The switchgear of a cabinet machine is reached from behind, through a cover that should come off without tools and without the roof being removed. Up from the deck and sideways from the middle, M5 screws stand in two frame rails at 15 and 858 mm up, each at 0 and 380 either way. The side covers leave 897 mm between them, and the roof's rim lies 878 up. A 120 mm fan with M4 threads at 105 mm pitch sits against the inside, centred 761 up, and blows the warm air out; fresh air has to enter low down, and fingers must not reach the blades. An earth tab is fixed inside, 821 up and 350 from the middle. Forty a year, by a works that can't pay for dies.

Being flat, the cover can be laser cut with all its openings at once: 1.5 mm DC01, 896 x 868 mm, powder coated. That leaves 0.5 mm at each side cover.

Six keyholes hang it on the rails' screws. To come off it has to rise by 8 mm, and its height leaves 10 under the roof's rim. With the fan it weighs 9 kg, or 15 N a screw.

The fan's guard is cut into the sheet: 18 slots of 6 x 44 mm in two rows, too narrow for a finger, with four 4.5 mm holes round them for the fan's screws. No separate grille is needed. A row of 21 slots of 6 x 26 mm, 70 mm above the deck, lets fresh air in, which then rises past the switchgear to the fan.

The model, in CadQuery:

```python
"""Upper rear panel."""

import cadquery as cq

CLEARANCE = {3: 3.4, 4: 4.5, 5: 5.5, 6: 6.6, 8: 9, 10: 11}
HALF_WIDTH = 450
SHEET = 1.5
DECK_Z = 624
FRAME_X = HALF_WIDTH - SHEET
CAGE = 30
CAGE_TOP = 1497
CAGE_ZS = (DECK_Z + CAGE / 2, CAGE_TOP - CAGE / 2)
CAGE_SCREW_XS = (-380, 0, 380)
UPPER_PANEL_H = 876
KEYHOLE_D, KEYHOLE_DROP = 11, 8
VENT_W = 6
VENT_H = 26
VENT_PITCH = 19.5
UPPER_FAN = 120
FAN_PITCH = {160: 138.5, 120: 105, 40: 32}
UPPER_FAN_AT = (0, 1385)


def keyholes(panel, points):
    """The panel hangs on M5 screws at the points, and lifts off over their heads."""
    return (
        panel.copyWorkplane(cq.Workplane("XZ"))
        .pushPoints([(x, z - KEYHOLE_DROP / 2) for x, z in points])
        .slot2D(CLEARANCE[5] + KEYHOLE_DROP, CLEARANCE[5], 90)
        .cutThruAll()
        .pushPoints([(x, z - KEYHOLE_DROP) for x, z in points])
        .circle(KEYHOLE_D / 2)
        .cutThruAll()
    )


def fan_grille(panel, size, x, z):
    columns, rows = size // 10 - 3, size // 50
    return (
        panel.copyWorkplane(cq.Workplane("XZ", origin=(x, 0, z)))
        .rarray(10, 48, columns, rows)
        .slot2D(44, VENT_W, 90)
        .cutThruAll()
        .rarray(FAN_PITCH[size], FAN_PITCH[size], 2, 2)
        .circle(CLEARANCE[4] / 2)
        .cutThruAll()
    )


panel = (
    cq.Workplane("XZ")
    .rect(2 * (FRAME_X - 0.5), UPPER_PANEL_H - KEYHOLE_DROP, centered=(True, False))
    .extrude(-SHEET)
    .edges("|Y")
    .fillet(2)
)
panel = keyholes(panel, [(x, z - DECK_Z) for x in CAGE_SCREW_XS for z in CAGE_ZS])
panel = fan_grille(panel, UPPER_FAN, UPPER_FAN_AT[0], UPPER_FAN_AT[1] - DECK_Z)

result = (
    panel.copyWorkplane(cq.Workplane("XZ", origin=(0, 0, 70)))
    .rarray(VENT_PITCH, 1, 21, 1)
    .slot2D(VENT_H, VENT_W, 90)
    .cutThruAll()
)
```
